Design the four-pole magnet for the rotor of a brushless motor, which runs at 5,000 rpm and gives up to 0.22 N m.

It sits on a steel shaft with a 9.85 mm seat and rests against a 13 mm collar. From the collar's face, the stator core runs from 0 to 30 mm, with a 20 mm bore. The copper end turns go on to 36 mm. Three Hall latches stand round the axis with their tips at 37 mm, and they must switch on this magnet's field. A bearing boss begins at 43 mm.

The shaft warms by about 80 °C in use, and the windings round the magnet run hotter than that. Quantity: 50,000 a year.

The latches cannot come closer than the end turns allow, so the magnet goes to them. It is 37 mm long: 30 mm under the core and 7 mm beyond it.

Its outside is 19 mm, which leaves a 0.5 mm air gap. The material is NdFeB in a grade for 150 °C, pressed, sintered, ground and epoxy-coated. It is magnetised on the shaft.

The bore is 10 mm, so the bond has 0.15 mm of play on the diameter. A press fit would put this brittle ring in tension. The shaft alone grows 80 × 11.5e-6 × 9.85 = 0.009 mm. The adhesive layer is only 0.075 mm thick and shut in over 37 mm, so it can hardly give way: set cold, it would pass most of this growth on and stretch the ring to some 75 MPa, about what NdFeB bears. The bond is therefore a tough epoxy cured at 120 °C or more, before the ring is magnetised. The shaft has then already grown when the bond sets, and in use it does not stretch the ring. Cooling pulls on the layer instead, which is why it must be tough. From 120 to 20 °C this pull comes to some 50 MPa, about what such an epoxy bears, so the layer may tear in places. Whether enough of it holds is still to be tested: bonded rotors must carry the torque after repeated heating and cooling. The torque hardly loads the bond: 0.22 N m at 5 mm radius is 44 N over 1,160 mm², or 0.04 MPa.

The rim moves at 5 m/s, which stresses the ring by about 0.2 MPa, so it needs no sleeve. All edges have 0.5 mm chamfers against chipping.

CAD program (CadQuery, mm):

```python
"""Rotor magnet."""

import cadquery as cq

LEAD = 0.5
MAGNET_L = 37
MAGNET_D = 19
MAGNET_BORE = 10

unground = 0

# four poles
magnet = (
    cq.Workplane("XY")
    .circle((MAGNET_D + unground) / 2)
    .circle((MAGNET_BORE - unground) / 2)
    .extrude(MAGNET_L)
    .edges("%CIRCLE")
    .chamfer(LEAD + unground / 2)
)

result = magnet
```
